On top of each of two lifting columns in a press brake backgauge, this part carries one end of the cross beam; 400 are needed a year. From the column's axis, with x outward and z up, so that y points away from the press on the left column and toward it on the right: the column is hollow steel, 80 (x) by 120 mm, and the beam's foot, 116 by 164 mm, has M8 threads at x = -34 and 58, y = ±72, and must shift 2 mm along y for squaring by jack screws in two lugs, each held by two M6 screws 36 mm apart. The beam brings 0.7 kN down and a 1,000 N push along y, 161 mm above the column's end; a polyurethane bumper with an M6 screw, at x = 88 and y = 67 on the left column or y = 18 on the right, lands on the carriage below with up to 3.2 kN.

The saddle has to spread a narrow column into a wide bolted seat and reach out over the carriage. It is milled from S235 flat bar, 148 x 168 x 18 mm, because it is welded to a steel column; the top is faced to 16 mm after welding, which removes the distortion. A plate welded at 16 mm would have no stock for that and come out up to 2 mm too thin.

The push acts 145 mm above the joint. Over bolt rows 144 mm apart that makes 1.0 kN per row, or 0.5 kN per M8. The bolt holes are slots of 13 x 9 mm along y, which give 2.5 mm each way. The column's 4 mm fillet weld leaves out the two inner corners, from x = -20 on each end to y = ±48 on the inner side: at a shift of 2 mm the 16 mm washers under the bolts at x = -34 would ride 1.2 mm onto it there. Without it they clear the column by 2.8 mm. The push, 161 mm above the weld, puts 1.3 kN on each end of the column, about 10 N/mm² in the 48 mm of straight weld left there. At 168 mm the plate is 4 mm longer than the beam's foot, so lugs on its ends leave the foot room to shift. Their M6 threads run into the edges 8 mm above the underside, the middle of the faced plate.

The bumper sits 48 mm beyond the column, and on the left only 17 mm from the plate's end, so about 65 mm of the width share its load: 3.2 kN bends the plate there to about 55 N/mm², a quarter of what S235 bears before it yields. Both bumper threads are in every piece, so one saddle serves left and right. A 40 mm hole vents the column.

The part in build123d (millimetres):

```python
"""Saddle. Welded on the column, then faced square to the column's seat for its guide rail; +x outward."""

import math
from collections import namedtuple
from build123d import *

EY = Vector(0, 1, 0)
EZ = Vector(0, 0, 1)
LEFT, RIGHT = -1, 1
Thread = namedtuple("Thread", "pitch clear counterbore head key")
METRIC = {3: Thread(0.5, 3.4, 6.5, 5.5, 2.5), 4: Thread(0.7, 4.5, 8, 7, 3), 5: Thread(0.8, 5.5, 9, 8.5, 4),
          6: Thread(1, 6.6, 11, 10, 5), 8: Thread(1.25, 9, 14, 13, 6), 10: Thread(1.5, 11, 18, 16, 8),
          16: Thread(2, 17.5, 26, 24, 14)}
SADDLE_IN, SADDLE_OUT, SADDLE_D, SADDLE_T = 44, 104, 168, 16
WELDED_T = SADDLE_T + 2  # the top is faced down to SADDLE_T after welding
SADDLE_BOLTS = [(x, y) for x in (-34, 58) for y in (-72, 72)]  # in slots, to square the beam; no weld on the column's corners by the inner two
SADDLE_BUMPER = {LEFT: (88, 67), RIGHT: (88, 18)}  # over the carriage's upper edge
LUG_SCREWS = 36
UP = (Align.CENTER, Align.CENTER, Align.MIN)
DOWN = (Align.CENTER, Align.CENTER, Align.MAX)


def frame(origin, z=EZ, x=None):
    """The place at origin whose z axis, and x axis if given, point those ways."""
    return Plane(Vector(origin), x_dir=x, z_dir=z).location


def level(points, z):
    return [(x, y, z) for x, y in points]


def drill(points, out, d, depth, point=False):
    """Holes into the face that looks along out; a blind one ends in the drill's point."""
    with Locations(*[frame(p, out) for p in points]):
        Cylinder(d / 2, depth, align=DOWN, mode=Mode.SUBTRACT)
    if point:
        with Locations(*[frame(Vector(p) - out * depth, -out) for p in points]):
            Cone(d / 2, 0, d / 2 * math.tan(math.radians(20)), align=UP, mode=Mode.SUBTRACT)


def tap(points, out, size, depth, blind=True, pitch=None):
    """Tapped holes; a blind one is drilled three pitches deeper."""
    pitch = pitch or METRIC[size].pitch
    drill(points, out, size, depth)
    if blind:
        drill(points, out, round(size - pitch, 1), depth + 3 * pitch, point=True)


with BuildPart() as saddle:
    with BuildSketch():
        with Locations(((SADDLE_OUT - SADDLE_IN) / 2, 0)):
            Rectangle(SADDLE_IN + SADDLE_OUT, SADDLE_D)
        with Locations(*SADDLE_BOLTS):
            SlotOverall(13, METRIC[8].clear, rotation=90, mode=Mode.SUBTRACT)
    extrude(amount=WELDED_T)
    drill([(0, 0, WELDED_T)], EZ, 40, WELDED_T)  # vents the column
    tap(level(SADDLE_BUMPER.values(), WELDED_T), EZ, 6, WELDED_T, blind=False)
    for s in (-1, 1):
        tap([(x, s * SADDLE_D / 2, SADDLE_T / 2) for x in (-LUG_SCREWS / 2, LUG_SCREWS / 2)], EY * s, 6, 13)

result = saddle.part
```
